- Carries the turning tool flange of a welding robot and the gears that drive it.
- Datum: where the J5 axis (y, left) crosses the J6 axis (x, forward).
- Tool bearing 50×66×8 at x 76 to 84, held by a cap with six M3 on 80.
- Bevel ring behind it, 60.5 across; rear seal 40×47×4 at x 40 to 44.
- A hub bolts on at y −46 with six M4 and two 4 mm pins.
- From that face: a 77 mm gear on the J5 axis, 9 deep; a 38 mm gear at x 55.5, 10 deep; beyond it a 26×5 bearing.
- A 24 mm hose comes from behind along x. It must bow freely round the J5 axis as the wrist bends ±140°.
- Peaks: 60 N m on J5, 20 on J6.
- Works next to the arc. 4,000 a year.

The hose decides the form. The ring round the J6 axis begins only 36 mm ahead of J5, and the arm that joins it to the hub stays on the right, between y −46 and −28. The space round the J5 axis is left open for the hose to bow.

The ring is 92 mm across and 43 mm long. One stepped bore from the front holds bearing, bevel ring and rear seal, so they share an axis. The 62 mm gear room clears the bevel ring by 0.75 mm all round and leaves a 15 mm wall.

The two spur gears sit in pockets 80 and 41 mm across, milled from the hub's face, and the hub closes them. Two M6 plugs let grease through.

Cast in a gravity die from A356, it is light at the arm's far end. T6 is done outside.

CAD program (CadQuery, mm):

```python
"""Wrist housing."""

import math
import cadquery as cq

DRAFT = 1.5
ZERO_PIN = 4
PITCH = {3: 0.5, 4: 0.7, 6: 1}
CROSS_GEAR_TEETH, J6_GEAR_TEETH, MODULE = 75, 36, 1
J6_BEARING_OUTSIDE = 66
BEVEL_NECK_BEARING_OUTSIDE = 26

WRIST_R, WRIST_RING_R, WRIST_REAR, WRIST_FRONT = 52, 46, 36, 79
WRIST_INNER = -28
WRIST_SPLIT = -46
BEVEL_X = MODULE * (CROSS_GEAR_TEETH + J6_GEAR_TEETH) / 2
WRIST_SCREWS = [(x, way * z) for x, z in ((-33, 32.5), (10, 45), (66, 38)) for way in (-1, 1)]
WRIST_DOWELS = [(-46, 0), (45, 38)]
WRIST_PORTS = [(0, -39, WRIST_R), (BEVEL_X, 0, WRIST_RING_R + 0.3)]


def belt(plane, x, half, r):
    """The outline inside straight lines drawn from a circle at the origin to the corners (x, -half) and (x, half)."""
    way = math.copysign(1, x)
    angle = math.atan2(half, x) + way * math.acos(r / math.hypot(x, half))
    u, v = r * math.cos(angle), r * math.sin(angle)
    return (
        cq.Workplane(plane)
        .moveTo(x, -half)
        .lineTo(x, half)
        .lineTo(u, v)
        .threePointArc((-way * r, 0), (u, -v))
        .close()
    )


def spun(profile):
    """A turned piece from its (radius, height) section."""
    return cq.Workplane("XZ").polyline(profile).close().revolve(360, (0, 0, 0), (0, 1, 0)).val()


def drill(places, *steps):
    """Drilled holes: each step's diameter and its depth from the mouth, then the drill's point."""
    wall, start = [], 0
    for d, end in steps:
        wall += [(d / 2, -start), (d / 2, -end)]
        start = end
    tip = steps[-1][0] / 2 / math.tan(math.radians(140) / 2)
    cutter = spun([(0, 0), *wall, (0, -start - tip)])
    return places.eachpoint(lambda loc: cutter.moved(loc), useLocalCoordinates=True)


def tap(places, size, depth):
    pitch = PITCH[size]
    return drill(places, (size, depth), (size - pitch, depth + 2 * pitch))


def bore(places, steps, lead=0.5, seats=()):
    """A stepped bore with a lead-in: each step's diameter and its depth from the mouth. seats: the inner steps that have a lead-in too."""
    wall, start = [], 0
    for k, (d, end) in enumerate(steps):
        if k in (0, *seats):
            wall += [(d / 2 + lead, -start), (d / 2, -start - lead)]
        else:
            wall.append((d / 2, -start))
        wall.append((d / 2, -end))
        start = end
    cutter = spun([(0, 0), *wall, (0, -start)])
    return places.eachpoint(lambda loc: cutter.moved(loc), useLocalCoordinates=True)


# The ring round the J6 bearing, with a drafted and rounded rear
rear = cq.Plane(
    origin=(WRIST_REAR, 0, 0), xDir=(0, 0, 1), normal=(1, -math.tan(math.radians(DRAFT)), 0)
)
ring = (
    belt(cq.Plane.named("YZ", (WRIST_REAR - 2, 0, 0)), WRIST_SPLIT, 47.3, WRIST_RING_R)
    .extrude(WRIST_FRONT + 2 - WRIST_REAR)
    .cut(cq.Workplane(rear).rect(200, 200).extrude(-20))
    .faces("<X")
    .edges("not <Y")
    .fillet(14)
)

# The drafted side that holds the gears, with its far edge rounded
split_plane = cq.Plane(origin=(0, WRIST_SPLIT, 0), xDir=(1, 0, 0), normal=(0, 1, 0))
slab = (
    belt(split_plane, WRIST_FRONT + 2, 47.5, WRIST_R)
    .extrude(WRIST_INNER - WRIST_SPLIT, taper=DRAFT)
    .faces(">Y")
    .edges()
    .fillet(3)
)

piece = ring.union(slab).cut(
    cq.Workplane("YZ", origin=(WRIST_FRONT, 0, 0)).rect(200, 200).extrude(10)
)

front = cq.Workplane("YZ", origin=(WRIST_FRONT, 0, 0))
right = cq.Workplane("XZ", origin=(0, WRIST_SPLIT, 0))

# J6 bearing, gear room and seal
piece = piece.cut(
    bore(front.pushPoints([(0, 0)]), [(J6_BEARING_OUTSIDE, 3), (62, 35), (47, 39), (42, 45)], seats=(2,))
)
# cross gear room
piece = piece.cut(bore(right.pushPoints([(0, 0)]), [(80, 10)]))
# bevel pinion room
piece = piece.cut(
    bore(right.pushPoints([(BEVEL_X, 0)]), [(41, 10), (BEVEL_NECK_BEARING_OUTSIDE, 25)], seats=(1,))
)

# hub screws and dowels
piece = piece.cut(tap(right.pushPoints(WRIST_SCREWS), 4, 10))
piece = piece.cut(drill(right.pushPoints(WRIST_DOWELS), (4, 6), (3.8, 7)))
# bearing cap
piece = piece.cut(tap(front.polarArray(40, 30, 360, 6), 3, 8))
# Grease goes in over the cross gear, through the spur mesh, past the pinion's bearing, round the bevel ring and out above it.
ports = cq.Workplane("XY").pushPoints(WRIST_PORTS)
piece = piece.cut(tap(ports, 6, 11))
piece = piece.cut(drill(ports, (5, 17)))
piece = piece.cut(drill(right.pushPoints([(BEVEL_X, -17.5)]), (4, 22)))
# zero, in line with the tool flange's dowel
piece = piece.cut(
    drill(cq.Workplane("ZX", origin=(60, WRIST_RING_R, 0)).pushPoints([(0, 0)]), (ZERO_PIN, 5))
)

result = piece
```
